Fingers grip a pool skimmer by a long opening in each flank, and the port opening needs a lining that gives them room and keeps floating dirt out of the flooded pontoon behind. With y aft and z up from the keel amidships, the opening's corners are at (-39, 115), (177, 93), (189, 133) and (-38, 133) mm, in a curved skin 2.5 mm thick. The lining goes in from inside the pontoon, before that is closed, and may reach 40 mm inward from the skin at the opening's lower edge. At the upper edge, forward of y = 50, the centre frame and the inner hull stand only 30 mm inward of the skin's outer face. A two-handed lift puts up to 70 N on it. It stays in chlorinated water and sunlight for whole seasons. Yearly need: 20,000.

The lining has to be closed at the back, or dirt would collect in the pontoon. I make it a pocket of injection-moulded ASA, which stands the sun.

A flange 4.5 mm wide and 2 mm thick follows the inside of the skin round the opening, and is glued there. The opening's edge is about 500 mm long, so the bond has 500 x 4.5 = 2,250 mm². At 70 N that is 0.03 MPa in shear. Fingertips 25 mm in also tilt the pocket: 70 x 25 = 1,750 Nmm, which over its height of about 30 mm pulls at the lower flange with 58 N. On 217 x 4.5 = 977 mm² that is 0.06 MPa, still little for a glued joint, and no screws are needed.

The side walls are 1.9 mm and the back is 2 mm. The back is an arc in plan, straight over its last 12 mm, that roughly follows the flank, which keeps the pocket 21 to 25 mm deep at its upper edge. That takes the fingertips. With the back's 2 mm the lining reaches at most 27 mm in there, 3 mm clear of the centre frame. The walls open toward the outside, so the pocket leaves its core freely.

CAD program (CadQuery, mm):

```python
"""Side liner port."""

import math
import cadquery as cq

PORT = cq.Vector(1, 0, 0)
AFT = cq.Vector(0, 1, 0)
WALL = 2.5
THIN = 2
SEAM = 0.3  # gap between neighbouring covers
CROWN_R, CROWN_Y, CROWN_Z = 3400, 50, 163
DECK_EDGE = [(-231, 157, 0), (-150, 156, 1.5), (-50, 150, 4.5), (50, 139, 5), (150, 119, 4.5), (230, 97, 2.5), (286, 79, 0.5)]  # y, half width, fall toward the edge
PONTOON = [
    (-215, 179, 185, 129, 218, 68, 180, 9, 140),
    (-175, 179, 185, 129, 218, 68, 180, 9, 140),
    (-130, 177, 182, 124, 218, 68, 177, 5, 140),
    (-40, 171, 174, 117, 216, 66, 168, 0, 134),
    (40, 163, 163, 110, 208, 62, 159, 0, 131),
    (120, 150, 148, 102, 196, 57, 148, 0, 90),
    (180, 136, 134, 96, 184, 53, 136, 0, 74),
    (240, 119, 116, 91, 166, 48, 119, 1, 74),
    (295, 98, 96, 88, 138, 45, 102, 3, 73),
]
PARTING_STEP = (80, 92)
OPENING = [(-39, 115), (177, 93), (189, 133), (-38, 133)]  # y, z of the side opening's corners
LINER_FLANGE, LINER_BACK = 4.5, [(147, -50), (133, 70), (111, 176)]  # x, y of the arc of its back wall
TRANSOM_Y = 262
FIN_END = 231
LIP_Z = 62


def between(rows, at):
    """The row at that place, on curves through the rows that never overshoot them."""
    rates = [[(v - u) / (b[0] - a[0]) for u, v in zip(a, b)] for a, b in zip(rows, rows[1:])]
    ways = [rates[0], *([2 * p * q / (p + q) if p * q > 0 else 0 for p, q in zip(a, b)] for a, b in zip(rates, rates[1:])), rates[-1]]
    k = max([0] + [i for i, row in enumerate(rows[:-1]) if row[0] <= at])
    h = rows[k + 1][0] - rows[k][0]
    t = (at - rows[k][0]) / h
    return [(1 + 2 * t) * (1 - t) ** 2 * a + t * (1 - t) ** 2 * h * p + t * t * (3 - 2 * t) * b + t * t * (t - 1) * h * q for a, b, p, q in zip(rows[k], rows[k + 1], ways[k], ways[k + 1])]


def steps(first, last, count):
    return [first + (last - first) * k / (count - 1) for k in range(count)]


def fair(points):
    """A fair curve inside a polygon, from its first corner to its last."""
    p = points
    through = [
        p[0],
        p[1] * (1 / 4) + p[2] * (7 / 12) + p[3] * (1 / 6),
        *((a + b * 4 + c) * (1 / 6) for a, b, c in zip(p[2:-4], p[3:-3], p[4:-2])),
        p[-2] * (1 / 4) + p[-3] * (7 / 12) + p[-4] * (1 / 6),
        p[-1],
    ]
    tangents = [(p[1] - p[0]) * 3, (p[-1] - p[-2]) * 3]
    return cq.Edge.makeSpline(through, tangents=tangents, parameters=[float(k) for k in range(len(through))], scale=False)


def lines(*points):
    return [cq.Edge.makeLine(a, b) for a, b in zip(points, points[1:])]


def moved_in(frames, wall, along):
    """Frames of corners in parallel planes, a wall further in; the wall grows where the skin slopes along the loft."""
    out = []
    for i, frame in enumerate(frames):
        before, after, n, moved = frames[max(i - 1, 0)], frames[min(i + 1, len(frames) - 1)], len(frame), []
        for j, p in enumerate(frame):
            sides = [along.cross(frame[k + 1] - frame[k]).normalized() for k in (j - 1, j) if 0 <= k < n - 1]
            inward = (sides[0] + sides[-1]).normalized()
            run = after[j] - before[j]
            moved.append(p + inward * (wall * math.hypot(1, run.dot(inward) / run.dot(along)) / math.sqrt(inward.dot(sides[0]))))
        out.append(moved)
    return out


def crown_z(y, down=0):
    return CROWN_Z - CROWN_R + math.sqrt((CROWN_R - down) ** 2 - (y - CROWN_Y) ** 2)


def deck_x(y):
    return between(DECK_EDGE, y)[1]


def outer_corners(y):
    """The pontoon's outer side from the deck's edge over shoulder, waist and beam to the keel."""
    _, shoulder, waist, waist_z, beam, beam_z, keel, keel_z, _ = between(PONTOON, y)
    edge, top = deck_x(y) + SEAM, crown_z(y) - between(DECK_EDGE, y)[2]
    corners = [(edge, top - 0.5), (edge + 0.4 * (shoulder - edge), top - 3), (shoulder - 2, top - 10), (shoulder + 1, top - 19), (waist, (top - 19 + waist_z) / 2), (waist + 2, waist_z - 2),
               (beam - 9, waist_z - 15), (beam + 1.5, beam_z + 8), (beam + 1, beam_z - 24), (keel + 0.45 * (beam - keel), keel_z + 3), (keel, keel_z)]
    return [cq.Vector(x, y, z) for x, z in corners]


STATIONS = steps(PONTOON[0][0], PONTOON[-1][0], 24)


def parting_corners(y, out=0):
    """Where side shell and inner hull meet: up from the keel, then in to the deck's edge."""
    keel, edge = between(PONTOON, y)[6] + out, deck_x(y) + SEAM + out
    return [cq.Vector(keel, y, PARTING_STEP[0]), cq.Vector(edge, y, PARTING_STEP[1])]


def flank(wall=0):
    """The outer half of the pontoon; with a wall, the room in it."""
    frames, sections = moved_in([outer_corners(y) for y in STATIONS], wall, AFT), []
    for y, frame in zip(STATIONS, frames):
        ends = [frame[0] - PORT * (2 * wall), frame[-1] - PORT * (2 * wall)]
        sections.append(cq.Wire.assembleEdges([fair([ends[0], *frame[1:-1], ends[1]]), *lines(ends[1], *parting_corners(y, -2 * wall), ends[0])]))
    return cq.Workplane(obj=cq.Solid.makeLoft(sections))


def opening(wall=0):
    """The long opening under the shoulder, drafted toward the outside."""
    mouths = []
    for x, grow in ((90, wall - 1.2), (220, wall + 0.8)):
        mouth = cq.Workplane("YZ", origin=(x, 0, 0)).polyline(OPENING).close().offset2D(grow, "intersection").val()
        mouths.append(mouth.fillet2D(2 + wall, mouth.Vertices()))
    return cq.Workplane(obj=cq.Solid.makeLoft(mouths, True))


def liner_depth(wall=0):
    """All outboard of the side liner's back, or of a wall on it."""
    arc = [(x + wall, y) for x, y in LINER_BACK]
    return (
        cq.Workplane("XY", origin=(0, 0, LIP_Z))
        .moveTo(*arc[0])
        .threePointArc(arc[1], arc[2])
        .lineTo(arc[-1][0], TRANSOM_Y)
        .lineTo(FIN_END, TRANSOM_Y)
        .lineTo(FIN_END, arc[0][1])
        .close()
        .extrude(CROWN_Z - LIP_Z)
    )


def make_side_liner_port():
    # the closed pocket that the fingers grip in the side opening
    return (
        opening(LINER_FLANGE)
        .cut(flank(WALL + THIN))
        .union(opening(THIN))
        .intersect(flank(WALL))
        .intersect(liner_depth())
        .cut(opening(0.1).intersect(liner_depth(THIN)))
    )


result = make_side_liner_port()
```
